A soft paddle in the removable basket of a pool robot is turned by this wheel, which leaves its pinion whenever the basket is drawn out and must mesh again by itself. The pinion is acetal, with 13 pointed teeth of module 2 at 25 degrees, 30.9 mm over the tips and 8 wide; centres are 37.15 mm, closing to 36.74 at the basket's stop, and the paddle turns at 13/24 of the pinion's speed. Measured outboard from the face of the basket's bearing, whose hole is 9.4 mm across, the paddle ends at -5.7 and a clip on the shaft begins at 7.4. The shaft is a 4 mm hexagon, and a round housing of radius 28, open toward the pinion, surrounds the wheel. Torque reaches 0.08 N m in ungreased pool water.

The ratio gives 24 teeth on a 48 mm pitch circle, where 0.08 N m is only 3.3 N. The work is in finding the pinion, so the teeth run out to points. They reach 53.3 mm across and clear the housing by 1.3. Roots 3.1 mm deep leave 0.4 over the pinion's tips even at the basket's stop.

I injection mould it in glass-filled PBT, which hardly swells in water and is a different plastic from the acetal pinion. The wheel is 7 mm wide with a 2.4 mm web in its middle, so rim and hub cool evenly.

A sleeve 9 mm across and 5.55 long is moulded on the inner side. It is the paddle's journal in the basket's hole, so no separate bush is needed, and it ends just short of the paddle. The hexagon bore has 0.15 mm of play at the wheel's outer face, which its draft widens to 0.4 at the sleeve's end, and a flared mouth there, so the shaft finds its way in.

The part in CadQuery (millimetres):

```python
"""Paddle gear. z is the axis and points outboard; z = 0 is the wheel's inner face, 0.3 outboard of the bearing's face."""

import math
import cadquery as cq

FINE_DRAFT = 0.6
PADDLE_L = 211
SHAFT_AF = 4
MODULE = 2
PRESSURE_ANGLE = 25
WHEEL_TEETH = 24
GEAR_X = 111.5
GEAR_W = 7
SLEEVE_D = 9
DEDENDUM = 1.55 * MODULE
WEB_T = 2.4
tan = lambda degrees: math.tan(math.radians(degrees))


def turned(profile):
    """A solid of revolution about z from corners (r, z)."""
    return cq.Workplane("XZ").polyline(profile).close().revolve(360, (0, 0), (0, 1))


def gear_outline(teeth, backlash=0.15):
    """Involute teeth, run out to points so that they find one another as the basket shuts; the first one points along x."""
    pitch = MODULE * teeth / 2
    base, root = pitch * math.cos(math.radians(PRESSURE_ANGLE)), pitch - DEDENDUM
    involute = lambda r: math.sqrt(max(r * r / base ** 2 - 1, 0)) - math.acos(min(base / r, 1))
    half = lambda r: (math.pi * MODULE / 2 - backlash) / (2 * pitch) + involute(pitch) - involute(r)
    spot = lambda r, a: (r * math.cos(a), r * math.sin(a))
    tip = next(r for r in (pitch + 0.01 * k for k in range(400)) if half(r) <= 0)
    foot, step = max(base, root + 0.2), 2 * math.pi / teeth
    side = half(foot) + 0.1 / root
    line = cq.Workplane("XY").moveTo(*spot(root, -side))
    for k in range(teeth):
        a = k * step
        line = (
            line.lineTo(*spot(foot, a - half(foot)))
            .threePointArc(spot(pitch, a - half(pitch)), spot(tip, a))
            .threePointArc(spot(pitch, a + half(pitch)), spot(foot, a + half(foot)))
            .lineTo(*spot(root, a + side))
        )
        if k < teeth - 1:
            line = line.lineTo(*spot(root, a + step - side))
    return line.close()


def hexagon(across_flats):
    return [(across_flats / math.sqrt(3) * math.cos(k * math.pi / 3), across_flats / math.sqrt(3) * math.sin(k * math.pi / 3)) for k in range(6)]


def hexagon_mouth(z):
    """The lead-in of a hexagon bore."""
    r = (SHAFT_AF + 1.8) / 2
    return cq.Workplane(obj=cq.Solid.makeCone(r, r - 1, 1, cq.Vector(0, 0, z), cq.Vector(0, 0, 1)))


SLEEVE_L = GEAR_X - PADDLE_L / 2 - 0.45


def gear(teeth, width, hub):
    """A wheel with its web in the middle."""
    rim, dish = MODULE * teeth / 2 - DEDENDUM - 2, (width - WEB_T) / 2
    wheel = gear_outline(teeth).extrude(width)
    for z, way in ((0, 1), (width, -1)):
        wheel = wheel.cut(turned([(hub / 2, z), (rim, z), (rim - 0.1, z + way * dish), (hub / 2 + 0.1, z + way * dish)]))
    return wheel


sleeve = turned([(0, 0), (SLEEVE_D / 2, 0), (SLEEVE_D / 2 - 0.05, 0.5 - SLEEVE_L), (SLEEVE_D / 2 - 0.5, -SLEEVE_L), (0, -SLEEVE_L)])

bore_l = GEAR_W + SLEEVE_L
bore = (
    cq.Workplane("XY", origin=(0, 0, -SLEEVE_L))
    .polyline(hexagon(SHAFT_AF + 0.15 + 2 * bore_l * tan(FINE_DRAFT)))
    .close()
    .extrude(bore_l, taper=FINE_DRAFT)
)

result = (
    gear(WHEEL_TEETH, GEAR_W, SLEEVE_D + 2)
    .union(sleeve)
    .cut(bore)
    .cut(hexagon_mouth(-SLEEVE_L))
)
```
